The motor of a toy quadcopter's rotor turns at up to 36,000 rpm and must drive a 60-tooth acetal wheel at 6.67 to 1, without grease. Please design the small gear on the motor.

Measure down from the motor's front face. The shaft is plain steel, 1.0 mm across, and ends at 5.0. A 2.5 mm nose ends at 0.5. The mount's plate has a 4.2 mm hole round the shaft and ends at 1.0. The wheel's teeth lie between 1.5 and 3.4; their module is 0.3, pressure angle 20 degrees, profile shift -0.4, and tip diameter 18.36. The axes are 10.35 mm apart.

When the rotor is blocked the motor gives up to 3 mN m. The gear must not slip on its shaft then, nor reach past the shaft's end. Quantity: 800,000 a year.

Sixty teeth at 6.67 to 1 leave nine for this gear, and nine plain 20-degree teeth would be badly undercut. The wheel's shift of -0.4 calls for +0.4 here, which thickens the roots and leaves 0.6 mm of wall between root and bore.

The same shift makes the tips sharp. With a full addendum the tip land would be only 0.02 mm wide, so I shorten the addendum to 0.85 of the module. That leaves 0.10 mm, at a tip diameter of 3.45 mm.

It is 3.1 mm long, from 1.1 to 4.2 below the motor's face, and so overlaps the wheel at both ends. PA6 runs dry against acetal, and injection moulding suits so small a gear in this number. The 0.97 mm bore is pressed on the plain shaft; I expect it to slip at about 14 mN m, well above the motor's 3.

CAD program (CadQuery, mm):

```python
"""Pinion, on its own axis. The motor's front face is at z = 21.5, and its shaft points down."""

import math
import cadquery as cq

MODULE = 0.3
PINION_TEETH = 9
SHIFT = 0.4
BACKLASH = 0.08
MOTOR_SHAFT_D = 1.0
PINION_PRESS = 0.03
PINION_Z, PINION_FACE = 17.3, 3.1
LEAD_IN = 0.1


def gear_outline(teeth, shift, addendum, z):
    """Involute teeth of 20 degrees, the first along +x."""
    pitch_r, alpha = MODULE * teeth / 2, math.radians(20)
    base_r, root_r, tip_r = pitch_r * math.cos(alpha), pitch_r + MODULE * (shift - 1.25), pitch_r + MODULE * (shift + addendum)
    thick = MODULE * (math.pi / 2 + 2 * shift * math.tan(alpha)) - BACKLASH / 2

    def flank(r, tooth, way):
        at = math.acos(min(base_r / r, 1))
        angle = 2 * math.pi * tooth / teeth + way * (thick / (2 * pitch_r) + math.tan(alpha) - alpha - math.tan(at) + at)
        return r * math.cos(angle), r * math.sin(angle)

    mid_r = (max(root_r, base_r) + tip_r) / 2
    outline = cq.Workplane("XY", origin=(0, 0, z)).moveTo(*flank(root_r, 0, -1))
    for k in range(teeth):
        if k > 0:
            outline = outline.lineTo(*flank(root_r, k, -1))
        outline = (
            outline.threePointArc(flank(mid_r, k, -1), flank(tip_r, k, -1))
            .lineTo(*flank(tip_r, k, 1))
            .threePointArc(flank(mid_r, k, 1), flank(root_r, k, 1))
        )
    return outline.close()


bore_d = MOTOR_SHAFT_D - PINION_PRESS

result = (
    gear_outline(PINION_TEETH, SHIFT, 0.85, PINION_Z)
    .extrude(PINION_FACE)
    .faces(">Z")
    .workplane(origin=(0, 0, PINION_Z + PINION_FACE))
    .cskHole(bore_d, bore_d + 2 * LEAD_IN, 90)
)
```
